- Swinging arm on each side of a 58 kg indoor robot. It carries a drive wheel and a front caster. 2,000 a year.
- Datum: the floor under the wheel's axle, in mm.
- Hub motor: fixed 17 mm shaft, 69.5 high, with a flat 7.5 below its centre. 9 N m peak. The wheel must come off without opening the hinge.
- Hinge: 12 mm pin, 62 ahead and 95 high, in bushes of 14 mm outside with 1 mm flanges, between posts 30.4 apart.
- Caster: M10 x 20 stem, 165 ahead, seat 98 high, up to 284 N. Its wheel swivels with a trail of 20.
- Spring plunger: M16 x 48, 130 ahead, its lower end 98 high, pushing up against a deck.
- Rubber buffers: 20 mm across, 100 ahead, with faces 89 and 140 high. Swing about 10 degrees down and 8 up.
- Locking bolt: 8 mm, 62 ahead and 143 high, reaching 4.5 over the arm's side. It stops nose-up swing after 1 mm, at 800 N.

Everything lies in one vertical plane, so the arm is a flat profile milled from 6061 bar. Outline, axle slot and pivot bore come from one set-up, which keeps the wheel square to the hinge.

It is 28 mm thick: with two flanges and 0.4 of play that fills the 30.4 between the posts. The axle slot opens downward, so the wheel drops out once a clamp is off. The saddle ends 0.5 above the shaft's flat, so the clamp bears on the flat and stops the shaft from turning. Four M5 threads, 14 deep, hold it.

The beam runs from 98 to 132.5 high, which sets the swing against the buffers at 10.7 and 8.4 degrees. Beside the M16 thread only 12 mm of width is left. There the caster's 284 N bends it at up to 55 mm, when the wheel has swung ahead of its stem: about 6.6 MPa. A horn rises to 149 with its face 1 mm ahead of the bolt. At its root, some 16 mm long, 800 N gives about 7 MPa.

The part in OpenSCAD (millimetres):

```openscad
// Wheel carrier.

$fn = 96;

TYRE_D = 139;
AXLE_D = 17;
AXLE_Z = TYRE_D / 2;
ROCKER_AXIS = [-62, 95];
CARRIER_W = 28;
SADDLE_L = 44;
SADDLE_Z = AXLE_Z - 7;
BEAM_TOP = 132.5;
CLAMP_SCREWS = [for (j = [-1, 1], i = [1, -1]) [i * 7.5, j * 15]];
GUIDE_BUSH_D = 14;
CASTER_H = 98;
STEM_D = 10;
CASTER_Y = -165;
PLUNGER_Y = -130;
PLUNGER_D = 16;
ROCKER_BOLT_Z = 143;
ROCKER_BOLT_D = 8;
HORN_GAP = 1;
AXLE_SLOT = AXLE_D + 0.1;
CLAMP_DEPTH = 14;
BUSH_CHAMFER = 0.5;
eps = 0.01;

function xy(c) = [c[0], c[1]];
function unit(v) = v / norm(v);

// The points of an arc of radius r that rounds corner p between its neighbours.
function rounded(before, p, after, r) =
    let (
        a = unit(before - p),
        b = unit(after - p),
        half = acos(a * b) / 2,
        centre = p + unit(a + b) * r / sin(half),
        first = p + a * r / tan(half) - centre,
        start = atan2(first[1], first[0]),
        turn = sign(a[1] * b[0] - a[0] * b[1]) * (180 - 2 * half),
        steps = max(2, ceil($fn * abs(turn) / 360))
    )
    [for (i = [0 : steps])
        centre + r * [cos(start + turn * i / steps), sin(start + turn * i / steps)]];

// A face through corners [u, v] or [u, v, radius].
module outline(corners) {
    n = len(corners);
    polygon([
        for (k = [0 : n - 1])
            let (c = corners[k])
            each len(c) < 3
                ? [c]
                : rounded(xy(corners[(k + n - 1) % n]), xy(c), xy(corners[(k + 1) % n]), c[2])
    ]);
}

module hole(d, spot, start, end) {
    translate([spot[0], spot[1], start])
        cylinder(d = d, h = end - start);
}

// The wheel carrier from the side: caster boss, pivot boss, the saddle for the hub motor's axle, and the horn for the bolt.
module rocker_outline() {
    y = ROCKER_AXIS[0];
    z = ROCKER_AXIS[1];
    nose = CASTER_Y - 16;
    half = SADDLE_L / 2;
    slot = AXLE_SLOT / 2;
    crown = AXLE_Z + AXLE_D / 2;
    horn = y - ROCKER_BOLT_D / 2 - HORN_GAP;
    top = ROCKER_BOLT_Z + 6;
    keel = z - 15;
    outline([
        [nose, CASTER_H, 2],
        [y - 21, CASTER_H, 8],
        [y - 12, keel, 10],
        [-half, keel, 8],
        [-half, SADDLE_Z, 1],
        [-slot, SADDLE_Z, 1],
        [-slot, crown, slot],
        [slot, crown, slot],
        [slot, SADDLE_Z, 1],
        [half, SADDLE_Z, 1],
        [half, 92, 10],
        [horn, 120, 10],
        [horn, top, 1],
        [horn - 10, top, 3],
        [horn - 16, BEAM_TOP, 8],
        [PLUNGER_Y - 15, BEAM_TOP, 20],
        [nose, 116, 5]
    ]);
}

// The guide bush's bore along x, chamfered at both mouths.
module bush_bore() {
    translate([0, ROCKER_AXIS[0], ROCKER_AXIS[1]])
        for (side = [-1, 1])
            rotate([0, side * 90, 0]) {
                translate([0, 0, -1])
                    cylinder(d = GUIDE_BUSH_D, h = CARRIER_W / 2 + 2);
                translate([0, 0, CARRIER_W / 2 - BUSH_CHAMFER])
                    cylinder(
                        r1 = GUIDE_BUSH_D / 2,
                        r2 = GUIDE_BUSH_D / 2 + BUSH_CHAMFER + eps,
                        h = BUSH_CHAMFER + eps
                    );
            }
}

difference() {
    rotate([90, 0, 90])
        linear_extrude(height = CARRIER_W, center = true)
            rocker_outline();
    bush_bore();
    for (spot = CLAMP_SCREWS)
        hole(5, spot, SADDLE_Z - eps, SADDLE_Z + CLAMP_DEPTH);
    hole(STEM_D, [0, CASTER_Y], CASTER_H - 1, BEAM_TOP + 1);
    hole(PLUNGER_D, [0, PLUNGER_Y], CASTER_H - 1, BEAM_TOP + 1);
}
```
